This is the base plate of a small classroom robot car. Everything else hangs from it or stands on it, and pupils rearrange the pieces.

- Holders are upright sheets 3 mm thick. They enter by split, springy pegs 6.6 mm wide, which catch behind 3 mm of plate.
- Pegs in use, in mm from the plate's centre (x across, y rearward). Lying along y: (±27, -45), (±27, 45), (±27, 63), (±18, 0), (0, 54). Lying along x: (0, -54), (-18, -18), (27, 9).
- Pupils add more holders elsewhere, turned either way, and rods that need 4.8 mm holes.
- The wheels' inner faces are at x = ±39.8.
- Load: 5 N from a finger, midway between supports 94 mm apart.
- Used indoors and handled daily.
- 1,000 a year.

The listed pegs all fall on a 9 mm grid, some along the plate and some across. I fill that grid like a chessboard: 53 stars, each of two crossed slots 6.8 x 3.25 mm, and 52 round holes of 4.8 mm between them. Any star takes a peg either way, and 3.2 mm of plate remains between a star's tip and the next hole.

The pegs do the flexing, so the plate can be stiff: 3 mm acrylic, laser cut in one pass with no tooling. At 72 x 144 mm it clears each wheel by 3.8 mm. The weakest row keeps 30.4 mm of width, so 5 N at mid-span gives 117 / 45.6 = 2.6 MPa. The corners at the slots' ends are rounded to 0.3 mm, since acrylic cracks from sharp ones. The plate's own corners have a radius of 2.5 mm.

CAD program (FreeCAD, mm):

```python
"""Deck."""

import math

import FreeCAD as App
import Part
from FreeCAD import Vector

SHEET = 3  # the holders' white acetal, set to each batch as measured; the stars follow it
PLATE = 3  # red acrylic, set to each batch as measured; the pegs' catches follow it
PLAY = 0.25  # of a holder's sheet in a slot
GRID = 18  # from star to star along a row
STEP = GRID / 2  # from a star to the next round hole
STAR_L, STAR_W = 6.8, SHEET + PLAY  # each of the two crossed slots
STAR_TIP_R, STAR_ROOT_R = 0.3, 0.6
ROD_HOLE = 4.8  # for the kit's rods
PLATE_R = 2.5
DECK_COLUMNS, DECK_ROWS = 4, 8
DECK_W, DECK_L = DECK_COLUMNS * GRID, DECK_ROWS * GRID


def outline(*corners):
    """A face through corners (x, y, radius), which are its right half, and their mirror images."""
    corners += tuple((-x, y, r) for x, y, r in reversed(corners))
    points = [Vector(x, y, 0) for x, y, r in corners]
    arcs = []
    for i, (x, y, radius) in enumerate(corners):
        corner = points[i]
        back = (points[i - 1] - corner).normalize()
        ahead = (points[(i + 1) % len(points)] - corner).normalize()
        half = back.getAngle(ahead) / 2
        trim = radius / math.tan(half)
        middle = (back + ahead).normalize() * (radius / math.sin(half) - radius)
        arcs.append((corner + back * trim, corner + middle, corner + ahead * trim))
    edges = []
    for i, (start, middle, end) in enumerate(arcs):
        edges.append(Part.LineSegment(arcs[i - 1][2], start).toShape())
        edges.append(Part.Arc(start, middle, end).toShape())
    return Part.Face(Part.Wire(edges))


def star():
    """Two crossed slots, which take a peg either way round."""
    end, side = STAR_L / 2, STAR_W / 2
    quarter = [(side, end, STAR_TIP_R), (side, side, STAR_ROOT_R), (end, side, STAR_TIP_R)]
    return outline(*quarter, *[(x, -y, r) for x, y, r in reversed(quarter)])


def grid_holes(columns, rows):
    """Places of the stars and of the round holes, which alternate like the squares of a chessboard."""
    places = [(i, j) for j in range(2 * rows - 1) for i in range(2 * columns - 1)]
    return [[((i - columns + 1) * STEP, (j - rows + 1) * STEP) for i, j in places if (i + j) % 2 == kind] for kind in (0, 1)]


stars, rounds = grid_holes(DECK_COLUMNS, DECK_ROWS)
cross = star().extrude(Vector(0, 0, PLATE))
deck = outline((DECK_W / 2, DECK_L / 2, PLATE_R), (DECK_W / 2, -DECK_L / 2, PLATE_R)).extrude(Vector(0, 0, PLATE))
holes = [cross.translated(Vector(x, y, 0)) for x, y in stars]
holes += [Part.makeCylinder(ROD_HOLE / 2, PLATE, Vector(x, y, 0)) for x, y in rounds]

result = deck.cut(holes)
Part.show(result)
```
